The outer half of a toy robot's right forearm is the side that people see. It also carries the elbow's pin.

Interfaces, from the elbow axis on the seam (x backward, y up with the arm hanging, depth outward):
- Upper arm's barrel: radius 5.3, reaching 4.2 mm each side of the seam, bore 6.5. Its stop tooth is 2.6 wide and reaches down to y = -6.2. The shank above, 8.4 mm wide, thins from 8.1 mm thick at y = 3.2 to 4.4 mm at y = 8.2. Motion 0 to 85 degrees forward.
- Friction ring 4 x 1.5 mm on the seam inside that bore, squeezed by about 23%.
- Hand: a tube 15 mm across and 12.6 long, centred on y = -26.8, that twists without a stop, braked by a ring. Its 5 mm stem enters at y = -18.8; an 8.2 mm flange lies from -16.65 to -15.45, then that ring, also 4 x 1.5 mm, at -14.55 for a 6.5 mm seat.
- Inner half: a 2 x 6 tapping screw comes through it at (2.6, -9.5); its 1.6 mm floor starts 0.8 mm beyond the seam, behind a 4.4 mm nest. Its own elbow pin, 6.3 mm thick, ends 0.9 mm beyond the seam.
- Loads: 67 N pull on the hand, 850 mm drops.

Make 200,000 a year.

No screw may show here, so this half gets the blind thread: a 4.2 mm boss that crosses the seam by 0.8 mm and centres itself in the inner half. The screw bites 4.4 mm.

The elbow's pin is 6.3 mm thick in the barrel's mouth. Just before the seam, at depth 0.9, it steps down to 4.2 mm, which leaves the ring a gap of 1.15 mm and so 23% squeeze. The thin end runs on 0.8 mm past the seam, just short of the inner half's pin; the step and that pin hold the ring in the middle. A 2 mm core keeps the pin hollow.

ABS suits a coloured, knock-proof shell, 1.5 mm thick. The end wall is 2 mm, since the hand's flange pulls on it, and a rib behind it seats the second ring. A ledge catches the tooth of the straight arm, and the notch's front end stops the bent one.

Outside, the body is an eight-sided barrel with an oval panel sunk by 0.3 mm, which leaves 1.2 mm of wall there. Its face runs on 2.1 mm past the end wall in a round tip, hollowed beneath so that the hand can twist.

The model, in FreeCAD:

```python
"""Right forearm outer. The functions draw its left twin, outward along +z; the last line mirrors it, so that outward is -z here."""

import math
import FreeCAD as App
import Part
from FreeCAD import Vector

WALL = 1.5
JOINT_WALL = 2
DRAFT = 1
PLAY = 0.1  # a side, round the screw's boss and round the pin and stem that turn
SPIGOT_D = 4.2
SEAT_D = 6.5
JOURNAL_D = SEAT_D - 2 * PLAY
RING_LEAD = (0.45, 1.5)  # split seats open out at the seam, so that they don't nip the ring: a side, and how deep
SCREW_D = 2
PILOT_D, BOSS_D = 1.6, 4.2
NEST = 0.8
LINK_W = 8.4
LINK_T = 4.4
BARREL_R, ELBOW_RANGE = 5.3, (0, 85)
ELBOW_TOOTH = (2.6, 6.2)  # under the barrel, wide and how far out: it stops the straight arm
FLARE = [(4.05, 3.2), (LINK_T / 2, 8.2)]  # the shank thickens toward the barrel: half its thickness, and how far above the elbow
FOREARM_L, FOREARM_SCREW = 18.8, (2.6, -9.5)
FOREARM = [(-21, 7.2, 7.5), (-12, 8.7, 8.8), (-2, 8.5, 8.1), (9, 6.8, 6)]  # rows (along, half depth, half width)
CUFF = (2.1, 8.3)  # the outer face runs on over the grip in a round tip: how far, and its half width there
FOREARM_PANEL = (3.6, 5.4, (0, -11.8))  # a shallow oval on the outer face
FOREARM_SIDE = [(-12, -FOREARM_L), (12, -FOREARM_L), (12, -4), (5.4, 6.4, 6), (-1.5, 6.4, 5), (-12, -3.6)]
GRIP_AT = 26.8
WRIST_D = 5
FLANGE_T = 1.2
RING_AT, SADDLE = 0.9, 1.4  # the ring's middle from the flange, and the width of its seat
GRIP_TAIL = GRIP_AT - FOREARM_L + JOINT_WALL + 0.15 + FLANGE_T

ORIGIN, X, Z = Vector(0, 0, 0), Vector(1, 0, 0), Vector(0, 0, 1)


def tan(degrees):
    return math.tan(math.radians(degrees))


def other_side(points):
    return [(-p[0], *p[1:]) for p in points[::-1] if p[0]]


def both_sides(points):
    """A symmetric outline from its right half, bottom to top; points on the middle line stand once."""
    return [*points, *other_side(points)]


def oblong(x0, y0, x1, y1):
    return [(x0, y0), (x1, y0), (x1, y1), (x0, y1)]


def outline(corners, z=0, inset=0):
    """A closed wire through corners (x, y, radius), counter-clockwise, drawn in by inset."""
    spots = [Vector(p[0], p[1], z) for p in corners]
    ends = []
    for k, spot in enumerate(spots):
        come = (spot - spots[k - 1]).normalize()
        go = (spots[(k + 1) % len(spots)] - spot).normalize()
        turn = math.atan2(come.cross(go).z, come.dot(go))
        inward = Vector(-come.y - go.y, come.x + go.x, 0).normalize()
        corner = spot + inward * (inset / math.cos(turn / 2))
        radius = corners[k][2] if len(corners[k]) > 2 else 0
        radius = radius and max(radius - inset * math.copysign(1, turn), 0.15)
        run = radius * abs(math.tan(turn / 2))
        middle = corner + inward * math.copysign(radius / math.cos(turn / 2) - radius, turn)
        ends.append((corner - come * run, middle, corner + go * run, radius))
    edges = []
    for (a, middle, b, radius), after in zip(ends, ends[1:] + ends[:1]):
        if radius:
            edges.append(Part.Arc(a, middle, b).toShape())
        edges.append(Part.LineSegment(b, after[0]).toShape())
    return Part.Wire(edges)


def stepped(corners, *levels):
    """A solid of one outline through levels (z, inset), straight from each to the next."""
    return Part.makeLoft([outline(corners, z, inset) for z, inset in levels], True, True)


def drafted(corners, root, tip, draft=DRAFT, inset=0):
    """An outline drawn from z = root to tip, narrowing by the draft."""
    return stepped(corners, (root, inset), (tip, inset + abs(tip - root) * tan(draft)))


def turned(*rings, at=(0, 0)):
    """A round solid about an upright axis, through rings (z, diameter)."""
    rim = [Vector(0, 0, rings[0][0]), *[Vector(d / 2, 0, z) for z, d in rings], Vector(0, 0, rings[-1][0])]
    solid = Part.Face(Part.makePolygon(rim + rim[:1])).revolve(ORIGIN, Z, 360)
    return solid.rotated(ORIGIN, Z, 50).translated(Vector(at[0], at[1], 0))


def post(at, d, tip, root, draft=0.6):
    """A round post, or a core pin, of diameter d at its tip, which widens toward its root."""
    return turned((tip, d), (root, d + 2 * abs(root - tip) * tan(draft)), at=at)


def above(z=0):
    return Part.makeBox(400, 400, 200, Vector(-200, -200, z))


def ring_lead(length):
    """The flared mouth of a split seat on z = 0, along x from the origin."""
    out, deep = RING_LEAD
    mouth, throat = SEAT_D / 2 + out, math.sqrt((SEAT_D / 2) ** 2 - deep ** 2) - 0.05
    corners = both_sides([(mouth + (mouth - throat) / deep, -1), (throat, deep)])
    points = [Vector(0, y, z) for y, z in corners]
    return Part.Face(Part.makePolygon(points + points[:1])).extrude(Vector(length, 0, 0))


def oval(a, b, centre, root, tip, draft=DRAFT):
    """An elliptic plug from z = root to tip, narrowing by the draft; b, along y, is the longer half."""
    less = abs(tip - root) * tan(draft)
    wires = []
    for z, d in ((root, 0), (tip, less)):
        middle = Vector(centre[0], centre[1], z)
        ellipse = Part.Ellipse(middle + Vector(0, b - d, 0), middle - Vector(a - d, 0, 0), middle)
        wires.append(Part.Wire([ellipse.toShape()]))
    return Part.makeLoft(wires, True, True)


def fin(x0, y0, x1, y1, tip, root=40):
    """A rib of that outline at its tip, which thickens toward its root."""
    return drafted(oblong(x0, y0, x1, y1), tip, root, -0.6)


def pilot(at, mouth, deep):
    """The cored hole that a tapping screw cuts its thread in, with a lead-in."""
    way = math.copysign(1, deep)
    return turned((mouth - way, SCREW_D + 0.2), (mouth, SCREW_D + 0.2), (mouth + way * 0.3, PILOT_D), (mouth + deep, PILOT_D - abs(deep) * 0.018), at=at)


def forearm_body(wall=0):
    """Half a forearm below the elbow at the origin, x backward, less a wall: an eight-sided barrel."""
    wires, length, cuff = [], FOREARM_L + CUFF[0], (*FOREARM[0][:2], CUFF[1])
    for y, depth, width in [cuff, *FOREARM[1:]]:
        half = [(depth + 0.1, -4), (depth - 0.15, width - 2.7, 2.4), (depth - 2.9, width, 2.4)]
        wires.append(outline(both_sides(half), -y, wall).rotated(ORIGIN, X, 90))
    side = drafted(FOREARM_SIDE, -3, 12, DRAFT, wall - 0.05)
    if not wall:
        tip = drafted(both_sides([(2.2, -length, 3), (6.4, 2 - FOREARM_L)]), 6, 12)
        side = side.fuse(tip.cut(grip_sweep())).removeSplitter()
        side = side.fuse(drafted(oblong(-4.5, -FOREARM_L - 0.02, 4.5, 1 - FOREARM_L), -1, 7, -0.6)).removeSplitter()  # the wall under it leans the core's way
    return Part.makeLoft(wires, True, False, False, 8).common(side)


def grip_sweep():
    """The room that the grip turns in, under the cuff."""
    return turned((-1, 11.8), (1, 13.3), (3, 15.9)).rotated(ORIGIN, X, 90).translated(Vector(0, -FOREARM_L, 0))


def elbow_notch():
    """The link's way: its front end stops the bent arm."""
    flank, bent = [*FLARE, (LINK_T / 2, 14)], App.Rotation(Z, ELBOW_RANGE[1])
    turned_flank = [bent.multVec(Vector(-x, y, 0)) for x, y in flank[::-1]]
    front = [(p.x, p.y) for p in turned_flank]
    return drafted([*[(x + 0.25, y) for x, y in flank], (-14, 14), *front], -1, LINK_W / 2 + 0.15, 3, -0.3)


def wrist_bore():
    journal = turned((-3, WRIST_D + 2 * PLAY), (JOINT_WALL + 0.5, WRIST_D + 2 * PLAY), (JOINT_WALL + 0.5, SEAT_D), (JOINT_WALL + 3.5, SEAT_D))
    journal = journal.rotated(ORIGIN, X, -90)
    lead = ring_lead(2.6).translated(Vector(JOINT_WALL + 0.7, 0, 0)).rotated(ORIGIN, Z, 90)
    return journal.fuse(lead).removeSplitter().translated(Vector(0, -FOREARM_L, 0))


def barrel_room():
    return turned((-1, 2 * BARREL_R + 0.55), (LINK_W / 2 + 0.15, 2 * BARREL_R + 0.4))


def make_left_forearm_outer():
    cheek, saddle = LINK_W / 2 + 0.15, GRIP_TAIL - GRIP_AT + 0.25
    arm = forearm_body().common(above())
    arm = arm.cut(oval(*FOREARM_PANEL, 6, 12, -3).cut(forearm_body(0.3)))
    room = forearm_body(WALL).cut([
        post((0, 0), JOURNAL_D + 2.4, cheek, 12),
        fin(-10, saddle, 10, saddle + SADDLE, -1, 12),
        fin(-10, -FOREARM_L, 10, JOINT_WALL - FOREARM_L - 0.05, -1, 12),
        fin(-10, -ELBOW_TOOTH[1] - 0.6, -ELBOW_TOOTH[0] / 2 - 0.07, -BARREL_R + 0.1, -1, 12),  # meets the link's tooth
    ])
    arm = arm.cut(room)
    arm = arm.cut([elbow_notch(), wrist_bore(), barrel_room()]).removeSplitter()
    tip = [(RING_AT, SPIGOT_D), (0.35 - RING_AT, SPIGOT_D), (PLAY - RING_AT, SPIGOT_D - 0.5)]
    pin = turned((cheek, JOURNAL_D), (RING_AT + 0.3, JOURNAL_D), (RING_AT, JOURNAL_D - 0.6), *tip)
    boss = post(FOREARM_SCREW, BOSS_D, -NEST, 7.8)  # its root ends within the outer wall
    arm = arm.fuse([pin, boss]).removeSplitter()
    arm = arm.cut([post((0, 0), 2, 6.2, -1), pilot(FOREARM_SCREW, -NEST, 7.6)])
    return arm.removeSplitter()


result = make_left_forearm_outer().mirror(ORIGIN, Z)
Part.show(result)
```
